- Joins a travelling column to its guides. Datum: lower rail's axis, on the column's centre line.
- Guides: rails at 0 and 491 mm up. Each has two ball blocks at ±140 mm, 44 mm high and 77.5 long, with M5 threads on 32 x 36 mm.
- Behind: a column 390 mm wide, standing off 2 mm on shims.
- Pinion: axis 357 mm up, 84 mm across its tips. It reaches the rack through the plate and is withdrawn backwards. Its gearbox plate, 124 x 130 mm, must move 1.5 mm up or down without tilting. Four M8 screws clamp it, at ±50 mm across and ±38 up from the pinion's axis. Its mesh screw stands on an 8 mm dowel, 58 above that axis.
- Cables need a 50 x 40 mm way at 150 mm across, 315 up. An M16 hose fitting passes at 103 across, 315 up.
- On the front: the cable chain's bracket, on two M6 screws at -2 and 68 mm across, 246 up; a limit cam, on two M4 screws at ±20 across, 451 up.
- Room: from 60 mm below the datum to 519 above.
- Loads: 125 kg hanging, 330 N m of tilt, 1,600 N at the pinion.
- Twelve a year.

All four blocks must lie in one plane, or they bind. I laser-cut a 12 mm steel plate, 390 x 546, and mill their seats 2 mm deep in one set-up. The upper seat ends in a shoulder that rests on the blocks' top edges, so the 125 kg does not hang on screw friction.

The back is milled in a second set-up. A pocket 1 mm deep and 124.1 wide guides the gearbox plate by its sides. It is 136 high for a 130 plate, which allows the mesh adjustment. The pinion passes a 92 mm hole, 4 mm clear all round.

Block screws sit in 4 mm counterbores. Their 5 mm heads stand out 1 mm, inside the 2 mm shim gap. Six M8 threads take the column and two dowels place it. Cable window and hose hole are cut with the outline.

The model, in build123d:

```python
"""Trolley.

Places are worked out in the machine's coordinates, where the datum lies at y = -425, z = 79.
The part itself lies on its front face: x runs across, y up and z to the back. Its origin is the middle of its lower edge, 29 mm below the datum.
"""

import math
from typing import NamedTuple
from build123d import *

X, Y, Z = Vector(1, 0, 0), Vector(0, 1, 0), Vector(0, 0, 1)  # from the rails to the column, along the rails, up
UPRIGHT = (Align.CENTER, Align.CENTER, Align.MIN)
HANGING = (Align.CENTER, Align.CENTER, Align.MAX)
PITCH = {3: 0.5, 4: 0.7, 5: 0.8, 6: 1, 8: 1.25, 10: 1.5, 12: 1.75}
CORE = {3: 2.5, 4: 3.3, 5: 4.2, 6: 5, 8: 6.8, 10: 8.5, 12: 10.2}
CLEARANCE = {3: 3.4, 4: 4.5, 5: 5.5, 6: 6.6, 8: 9, 10: 11, 12: 14}
COUNTERBORE = {3: 6.5, 4: 8, 5: 10, 6: 11, 8: 15}
HEADS = {  # diameter, height, key
    "Cap": {3: (5.5, 3, 2.5), 4: (7, 4, 3), 5: (8.5, 5, 4), 6: (10, 6, 5), 8: (13, 8, 6)},
    "Button": {4: (7.6, 2.2, 2.5), 5: (9.5, 2.75, 3), 6: (10.5, 3.3, 4), 8: (14, 4.4, 5)},
    "Countersunk": {d: (2.24 * d, 0.62 * d, key) for d, key in ((4, 2.5), (5, 3), (6, 4), (8, 5))},
}
CELL = 40
SHEET = 2  # thickness of the sheets over the track and under its cable chain


class Guide(NamedTuple):
    """A profile rail and its square ball block (ISO 12090-1)."""

    rail_w: float
    rail_h: float
    seat: float  # rail under a screw's head
    screw: int
    block_w: float
    block_l: float
    height: float
    gap: float
    across: float
    along: float


GUIDE_20 = Guide(20, 17.5, 9, 5, 44, 77.5, 30, 4.6, 32, 36)
TUBE = 80
FOOT_T = 15
FLOOR_PAD_T = 4
FOOT_TOP = FLOOR_PAD_T + FOOT_T
COVER_Z = 600
CAP_T = 8
POST_TOP = COVER_Z - SHEET - CAP_T
BEAM_FRONT = 145
BEAM_BACK = BEAM_FRONT + CELL
LOWER_BEAM_Z, UPPER_BEAM_Z = FOOT_TOP + CELL, POST_TOP - 1.5 * CELL  # centres
TRACK_RAIL_ZS = (LOWER_BEAM_Z + CELL / 2, UPPER_BEAM_Z + CELL)
TROUGH_Z = FOOT_TOP + TUBE
COLUMN_Y = -425
COLUMN_W = 390
TROLLEY_T, TROLLEY_Z, TROLLEY_H, TRACK_BLOCK_SPREAD = 12, 50, 546, 140
BLOCK_SEAT, BLOCK_SEAT_W = 2, 46  # milled bands for the blocks; the upper band's shoulder rests on its pair
SHIM_T = 2
TROLLEY_X = BEAM_BACK + GUIDE_20.height - BLOCK_SEAT
TROLLEY_BACK = TROLLEY_X + TROLLEY_T
COLUMN_X = TROLLEY_BACK + SHIM_T
MODULE = 2
PINION_TEETH = 40
RACK = 24
RACK_HOLE = 8
RACK_Z = UPPER_BEAM_Z - CELL
PINION_Z = RACK_Z + RACK_HOLE - (RACK - MODULE) - MODULE * PINION_TEETH / 2
DRIVE_W, DRIVE_BELOW, DRIVE_ABOVE, DRIVE_R, DRIVE_POCKET, DRIVE_PIN_RISE, DRIVE_ROOM, PINION_WAY = 124, 52, 78, 8, 1, 58, 3, 92


class Chain(NamedTuple):
    """An energy chain. It leaves its fixed pin along `out`, turns upward and comes back to the moving pin."""

    name: str
    pitch: float
    width: float
    height: float
    recess: float  # of the crossbars
    links: int
    camber: float  # degrees a link in the upper run
    reach: float  # moving pin, from the fixed pin along `out`
    rise: float
    start: Vector
    out: Vector

    def headings(self, lift_off, bend):
        return [min(max((k - lift_off) * bend, 0), 180 - self.camber * (self.links - k)) for k in range(self.links + 1)]

    def pins(self, headings):
        run = [(0, 0)]
        for a in map(math.radians, headings[:-1]):
            run.append((run[-1][0] + self.pitch * math.cos(a), run[-1][1] + self.pitch * math.sin(a)))
        return run

    def pose(self, moved=0):
        """Each link's heading when the moving end has gone so far along `out`."""
        goal = (self.reach + moved, self.rise)
        miss = lambda s, b: [p - g for p, g in zip(self.pins(self.headings(s, b))[-1], goal)]
        s, b, h = (self.links * self.pitch - math.pi * self.rise / 2 + goal[0]) / 2 / self.pitch, math.degrees(2 * self.pitch / self.rise), 1e-5
        for _ in range(30):
            (u, v), (us, vs), (ub, vb) = miss(s, b), miss(s + h, b), miss(s, b + h)
            det = (us - u) * (vb - v) - (ub - u) * (vs - v)
            s, b = s - h * (u * (vb - v) - v * (ub - u)) / det, b - h * (v * (us - u) - u * (vs - v)) / det
        return self.headings(s, b)

    def turns(self, moved=0):
        headings = self.pose(moved)
        return [b - a for a, b in zip([0, *headings], headings)]

    def planes(self):
        """Fixed end, links, moving end: x along the chain, z to the outside of the loop."""
        headings = self.pose()
        spots = [(-self.pitch, 0, 0), *((u, v, math.radians(a)) for (u, v), a in zip(self.pins(headings), headings))]
        return [Plane(self.start + self.out * u + Z * v, self.out * math.cos(a) + Z * math.sin(a), self.out * math.sin(a) - Z * math.cos(a)) for u, v, a in spots]


TRACK_CHAIN_H = 54
TRACK_CHAIN_START = Vector(139, -1870, TROUGH_Z + SHEET + TRACK_CHAIN_H / 2)
TRACK_CHAIN = Chain("Track chain", 91, 80, TRACK_CHAIN_H, 3.5, 24, 0, TRACK_CHAIN_START.Y - COLUMN_Y + 40, 266, TRACK_CHAIN_START, -Y)
UPPER_RUN_Z = TRACK_CHAIN_START.Z + TRACK_CHAIN.rise
CHAIN_BRACKET_Y, CHAIN_BRACKET_Z = COLUMN_Y + 33, UPPER_RUN_Z - TRACK_CHAIN_H / 2
TURN_Y = COLUMN_Y + 98


class Holes(NamedTuple):
    """Like holes, entered at `points` along `along`.
    kind: cut (by laser), drill, ream, spot (flat-bottomed; size is the diameter); tap, blind (tapped), sink, cbore (size is the screw's)."""

    kind: str
    size: float
    points: list
    along: Vector
    depth: float
    step: float = 0  # depth of a counterbore
    pitch: float = 0  # of a fine thread


def grid(xs, ys, zs):
    each = lambda v: v if isinstance(v, (list, tuple)) else [v]
    return [Vector(x, y, z) for x in each(xs) for y in each(ys) for z in each(zs)]


def about(middle, *halves):
    """Both sides of the middle, for each half spacing in turn."""
    spots = [middle]
    for half in halves:
        spots = [s + way * half for s in spots for way in (-1, 1)]
    return spots


def shift(points, by):
    return [p + by for p in points]


def aim(point, way):
    """A place whose z points along `way`."""
    return Plane(origin=point, z_dir=way).location


def on(plane, *tables):
    """Holes given in the product's coordinates, as the piece that lies on `plane` has them."""
    local = plane.to_local_coords
    return [h._replace(points=[local(p) for p in h.points], along=local(plane.origin + h.along)) for h in tables]


def blind_depth(size, thread):
    return round(thread + 4 * PITCH[size])


def bore(tables):
    """Cuts the holes in the part that is being built."""
    for h in tables:
        with Locations(*[aim(p, -h.along) for p in h.points]):
            Cylinder((CLEARANCE[h.size] if h.kind in ("sink", "cbore") else h.size) / 2, h.depth, align=HANGING, mode=Mode.SUBTRACT)
            if h.kind == "sink":
                head = HEADS["Countersunk"][h.size][0] / 2
                Cone(0, head, head, align=HANGING, mode=Mode.SUBTRACT)
            if h.kind == "cbore":
                Cylinder(COUNTERBORE[h.size] / 2, h.step, align=HANGING, mode=Mode.SUBTRACT)
            if h.kind == "blind":
                Cylinder(CORE[h.size] / 2, blind_depth(h.size, h.depth), align=HANGING, mode=Mode.SUBTRACT)


CHAIN_BRACKET_SCREWS = grid(TROLLEY_X, about(CHAIN_BRACKET_Y, 35), CHAIN_BRACKET_Z - 42)
TRACK_BLOCK_SCREWS = [p for z in TRACK_RAIL_ZS for p in grid(TROLLEY_BACK, about(COLUMN_Y, TRACK_BLOCK_SPREAD, GUIDE_20.along / 2), about(z, GUIDE_20.across / 2))]
COLUMN_BOLTS = grid(COLUMN_X, about(COLUMN_Y, 160), (150, 330, 520))
TROLLEY_EYE_POINTS = grid(TROLLEY_BACK, about(COLUMN_Y, 110), (240, 470))  # to clamp and lift it by
DOWELS = grid(COLUMN_X, about(COLUMN_Y, 100), 520)  # the first in a hole of the column, the second in a slot
DRIVE_X = TROLLEY_BACK - DRIVE_POCKET
DRIVE_SCREWS = grid(DRIVE_X, about(COLUMN_Y, 50), about(PINION_Z, 38))
DRIVE_PIN = Vector(DRIVE_X, COLUMN_Y, PINION_Z + DRIVE_PIN_RISE)  # the mesh screw stands on this dowel and draws the plate up
CAM_SCREWS = grid(TROLLEY_X, about(COLUMN_Y, 20), UPPER_BEAM_Z)
TRACK_WINDOW = (COLUMN_Y + 150, UPPER_RUN_Z, 50, 40)  # from the track chain into the column
HOSE_BULKHEAD = Vector(TROLLEY_X, TURN_Y + 5, UPPER_RUN_Z)  # a rigid elbow takes the adhesive through the trolley


def plate(shape, thickness, holes=()):
    with BuildPart() as piece:
        extrude(shape, thickness, dir=Z)
        bore(holes)
    return piece.part


def slab(length, width, radius=2, middle=(0, 0), windows=()):
    """A rectangle with rounded corners; windows: x, y, width, height."""
    with BuildSketch() as shape:
        with Locations(middle):
            RectangleRounded(length, width, radius)
        for x, y, w, h in windows:
            with Locations((x, y)):
                RectangleRounded(w, h, 5, mode=Mode.SUBTRACT)
    return shape.sketch


TROLLEY_AT = Plane((TROLLEY_X, COLUMN_Y, TROLLEY_Z), Y, X)
DOWEL_D = 8
BLOCK_CBORE_20 = 4
TROLLEY_DOWELS = shift(DOWELS, -X * SHIM_T) + [DRIVE_PIN + X * DRIVE_POCKET]
TROLLEY_HOLES = on(
    TROLLEY_AT,
    Holes("cbore", 5, TRACK_BLOCK_SCREWS, -X, TROLLEY_T, BLOCK_CBORE_20),
    Holes("tap", 8, shift(COLUMN_BOLTS, -X * SHIM_T) + shift(DRIVE_SCREWS, X * DRIVE_POCKET), -X, TROLLEY_T),
    Holes("tap", 6, shift(CHAIN_BRACKET_SCREWS, X * TROLLEY_T), -X, TROLLEY_T),
    Holes("tap", 4, shift(CAM_SCREWS, X * TROLLEY_T), -X, TROLLEY_T),
    Holes("ream", DOWEL_D - 0.03, TROLLEY_DOWELS, -X, TROLLEY_T),
    Holes("cut", PINION_WAY, [Vector(TROLLEY_X, COLUMN_Y, PINION_Z)], X, TROLLEY_T),
    Holes("cut", 16.5, [HOSE_BULKHEAD], X, TROLLEY_T),
    Holes("cut", 8.5, TROLLEY_EYE_POINTS, -X, TROLLEY_T),
)
BLOCK_BANDS = [(0, TRACK_RAIL_ZS[0] - TROLLEY_Z + GUIDE_20.block_w / 2 + 2), tuple(TRACK_RAIL_ZS[1] - TROLLEY_Z + GUIDE_20.block_w / 2 - w for w in (BLOCK_SEAT_W, 0))]
POCKET_W, POCKET_ENDS = DRIVE_W + 0.1, (PINION_Z - TROLLEY_Z - DRIVE_BELOW - DRIVE_ROOM, PINION_Z - TROLLEY_Z + DRIVE_ABOVE + DRIVE_ROOM)


def trolley_blank():
    y, z, w, h = TRACK_WINDOW
    return plate(slab(COLUMN_W, TROLLEY_H, 8, (0, TROLLEY_H / 2), [(y - COLUMN_Y, z - TROLLEY_Z, w, h)]), TROLLEY_T, TROLLEY_HOLES)


with BuildPart() as trolley:
    add(trolley_blank())
    for low, high in BLOCK_BANDS:
        with Locations((0, (low + high) / 2, 0)):
            Box(COLUMN_W, high - low, BLOCK_SEAT, align=UPRIGHT, mode=Mode.SUBTRACT)
    pocket = slab(POCKET_W, POCKET_ENDS[1] - POCKET_ENDS[0], DRIVE_R, (0, sum(POCKET_ENDS) / 2))
    extrude(Plane.XY.offset(TROLLEY_T) * pocket, -DRIVE_POCKET, mode=Mode.SUBTRACT)

result = trolley.part
```
